Two big robot joints each need a disc that carries all their torque and measures it. People work beside the arm, so two separate channels must read it.

Zero is the reducer's output face: 152 mm across, with twelve M10 threads on a 108 mm circle and a 54 mm pilot bore over 2.5 mm deep. The next link's face is at 22 mm, with twelve M8 threads on a 194 mm circle, inside a 214 mm bore. That link is open inside 174 mm. The M8 screws go in from the reducer's side, before the disc meets it. A 6 mm dowel fixes each face, on its screw circle midway between two threads: the link's at 0 degrees, the reducer's at 15. Cables need a 42 mm hole in the middle. Beside it, the hub's face toward the link needs two M4 threads on a 52 mm circle, at 90 and 270 degrees, for a cable-tie post and an earth lug.

Torque is 1,500 N m rated and 2,390 peak, and tilt can reach 2,390 N m as well. Tilt mustn't read as torque. The foil gauges are 5 x 4 mm. 240 a year.

Torque has to strain the gauges while tilt hardly does. So hub and rim are joined by eight spokes, each an H in section. Two upright cheeks, 2.6 mm thick and 21 mm high, resist tilt. A web between them, only 1.4 mm thick, takes the torque in shear and carries the gauge. Four gauges a quarter turn apart make one channel, so tilt cancels.

At 75.5 mm radius the peak puts 2,390 / 8 / 0.0755 = 3,960 N on a spoke. Over a web of 1.4 x 17.2 mm that is about 164 MPa. Full tilt bends the worst cheeks to about 200 MPa. Quenched and tempered 42CrMo4 bears both.

The disc is turned, then the windows and the 9.8 mm deep gauge pockets are milled with 3.5 mm corners. The hub stands 1 mm proud, so the rim never touches the reducer. The rim's screw heads sink into counterbores.

The model, in CadQuery:

```python
"""Torque sensor 58. The brief's zero, the reducer's output face, lies at z = 36 here; z points to the next link."""

import math
import cadquery as cq
from cadquery.selectors import RadiusNthSelector

PITCH = {3: 0.5, 4: 0.7, 5: 0.8, 6: 1, 8: 1.25, 10: 1.5, 12: 1.75, 16: 2}
CLEAR = {3: 3.4, 4: 4.5, 5: 5.5, 6: 6.6, 8: 9, 10: 11, 12: 13.5, 16: 17.5}
COUNTERBORE = {4: 8, 5: 10, 6: 11, 8: 14.5, 12: 26}
STUD = {3: 6, 4: 8, 5: 8}
LEAD_IN = 0.5
REGISTER = 2.5
PILOT_PLAY = 0.06
SPOKES = 8
HUB_PROUD = 1

flange = 212  # diameter
low, hub_circle, hub_screws, hub_thread = 36, 108, 12, 10  # output: height, bolt circle, screws, thread
bore = 42  # of the hollow shaft
thickness, hub, rim_circle, rim_screws, m = 22, 132, 194, 12, 8  # sensor: thickness, hub, bolt circle, screws, thread
length, width, cheek, web, corner = 19, 12, 2.6, 1.4, 3.5  # spoke: length, width of its pockets, cheek, web, corner radius
pin = (6, 16)

mouth = flange + 2
pilot = bore + 12
top = low + thickness
spoke_tip = hub / 2 + length
gauge_r = (hub + length) / 2
pocket_depth = (thickness - HUB_PROUD - web) / 2
tie_post = (0, bore / 2 + 5)
rim_screw_seat = low + 1.5 + m


def circle_of(d, count, start=0):
    return [(d / 2 * math.cos(a), d / 2 * math.sin(a)) for k in range(count) for a in [math.radians(start + 360 * k / count)]]


def turned(points):
    return cq.Workplane("XZ").polyline(points).close().revolve(360, (0, 0), (0, 1))


def drilled(d, z0, z1, at):
    """A blind hole from z0 to z1, with the drill's point."""
    tip = z1 + math.copysign(0.3 * d, z1 - z0)
    return turned([(0, z0), (d / 2, z0), (d / 2, z1), (0, tip)]).translate((*at, 0))


def blind_thread(at, m, depth, z):
    """A tapped hole down from z, with the tap drill's run-out."""
    core, end = (m - PITCH[m]) / 2, depth + 2 * PITCH[m]
    tool = turned([(0, 1), (m / 2, 1), (m / 2, -depth), (core, -depth), (core, -end), (0, -end - 0.6 * core)])
    return tool.translate((*at, z))


def holes(points, d, z1):
    return cq.Workplane("XY").pushPoints(points).circle(d / 2).extrude(z1)


r, pilot_r, hub_r = mouth / 2 - PILOT_PLAY, pilot / 2 - 0.015, hub / 2 - 0.3
sensor = (
    turned([
        (bore / 2, low - REGISTER), (pilot_r, low - REGISTER), (pilot_r, low), (hub_r, low),
        (hub_r, low + HUB_PROUD), (r, low + HUB_PROUD), (r, top), (bore / 2, top),
    ])
    .edges(RadiusNthSelector(-1)).edges("<Z").chamfer(LEAD_IN)
    .faces(">Z").edges(RadiusNthSelector(-1)).chamfer(1)
    .faces(">Z").edges(RadiusNthSelector(0)).chamfer(0.8)
    .faces("<Z").edges(RadiusNthSelector(-1)).chamfer(LEAD_IN)
    .faces("<Z").edges(RadiusNthSelector(0)).chamfer(0.3)
)

# The windows between the spokes
spokes = (
    cq.Workplane("XY")
    .polarArray(gauge_r, 0, 360, SPOKES)
    .rect(3 * length, width + 2 * cheek)
    .extrude(top)
)
windows = (
    cq.Workplane("XY")
    .circle(spoke_tip)
    .circle(hub / 2)
    .extrude(top)
    .cut(spokes)
    .edges("|Z")
    .fillet(corner)
)
sensor = sensor.cut(windows)

# The pocket in each face of each spoke
pockets = (
    cq.Workplane("XY")
    .polarArray(gauge_r, 0, 360, SPOKES)
    .rect(length, width)
    .extrude(pocket_depth)
    .edges("|Z")
    .fillet(corner)
)
sensor = sensor.cut(pockets.translate((0, 0, low + HUB_PROUD))).cut(pockets.translate((0, 0, top - pocket_depth)))

sensor = sensor.cut(holes(circle_of(hub_circle, hub_screws), CLEAR[hub_thread], top))

hub_pin = circle_of(hub_circle, hub_screws, 180 / hub_screws)[0]
rim_pin = (rim_circle / 2, 0)
sensor = sensor.cut(drilled(pin[0], 0, low + pin[1] / 2, hub_pin)).cut(drilled(pin[0], top, top - pin[1] / 2, rim_pin))

for at in circle_of(2 * tie_post[1], 2, 90):  # tie post and earth lug
    sensor = sensor.cut(blind_thread(at, 4, STUD[4] + 1, top))

rim_holes = circle_of(rim_circle, rim_screws, 180 / rim_screws)
sensor = sensor.cut(holes(rim_holes, CLEAR[m], top)).cut(holes(rim_holes, COUNTERBORE[m], rim_screw_seat))

result = sensor
```
